A bundle of cables, 33 mm across, passes through a robot's hollow roll drive and must never touch the drive's fast shaft. Measured backward from the front face of the steel ring that turns with the forearm, the ring has a 44 mm bore from 0 to 12 mm. The reducer and its pulley follow, with 48 mm bores as far back as 100 mm; the fast shaft and pulley turn at about 2,800 rpm. A fixed cover lies from 115 to 118 mm; its opening is a slot 47 mm wide and 50 mm long, as the cover is slid up to 1.5 mm either way when it is set. The guard between cables and shaft is carried by the ring alone and turns with it through ±150°; 1,000 a year are wanted.

The guard needs a smooth bore, little wall and a firm hold at one end. Aluminium tube, turned at its ends, gives all three without boring out a solid bar.

The outside is 45 mm. That leaves 1.5 mm all round to the fast shaft and at least 1 mm to the cover's opening, wherever the cover is set. A 2 mm wall gives a 41 mm bore, so the 33 mm bundle has room to shift as the forearm rolls. The tube is 118 mm long and ends flush with the outside of the cover, so no cable can reach the pulley.

The front 12 mm is turned to 44.09 mm and pressed into the ring; the small step behind it stops against the ring's back face. The interference strains the tube by about 0.09 / 44, or about 141 MPa at 69 GPa, well below the alloy's yield of about 275 MPa. Both ends of the bore are chamfered to spare the cable jackets.

CAD program (build123d, mm):

```python
"""Cable tube. Keeps the cables off the fast input shaft of the roll reducer

z runs forward along the roll axis: the ring's front face is at z = 125, the tube's rear end at z = 7.
"""

from build123d import *

LEAD_IN = 0.5
ROLL_FACE = 113
TUBE_D, TUBE_WALL, TUBE_L, TUBE_SEAT, TUBE_PRESS, RING_END = 45, 2, 118, 44, 0.09, 125


def section_of(profile):
    """The face inside points (r, z) or (r, z, corner); a positive corner is a radius, a negative one a chamfer."""
    with BuildSketch() as section:
        with BuildLine():
            Polyline([point[:2] for point in profile], close=True)
        make_face()
        for r, z, size in (point for point in profile if len(point) == 3):
            (fillet if size > 0 else chamfer)(section.vertices().sort_by_distance((r, z))[0], abs(size))
    return section.face()


def turned(*profile):
    with BuildPart() as body:
        revolve(Plane.XZ * section_of(profile), Axis.Z)
    return body.part


def cable_tube_profile():
    bore, end, tight = TUBE_D / 2 - TUBE_WALL, RING_END - TUBE_L, (TUBE_SEAT + TUBE_PRESS) / 2
    return [(bore, end, -LEAD_IN), (TUBE_D / 2, end, -LEAD_IN), (TUBE_D / 2, ROLL_FACE), (tight, ROLL_FACE), (tight, RING_END, -LEAD_IN), (bore, RING_END, -LEAD_IN)]


result = turned(*cable_tube_profile())
```
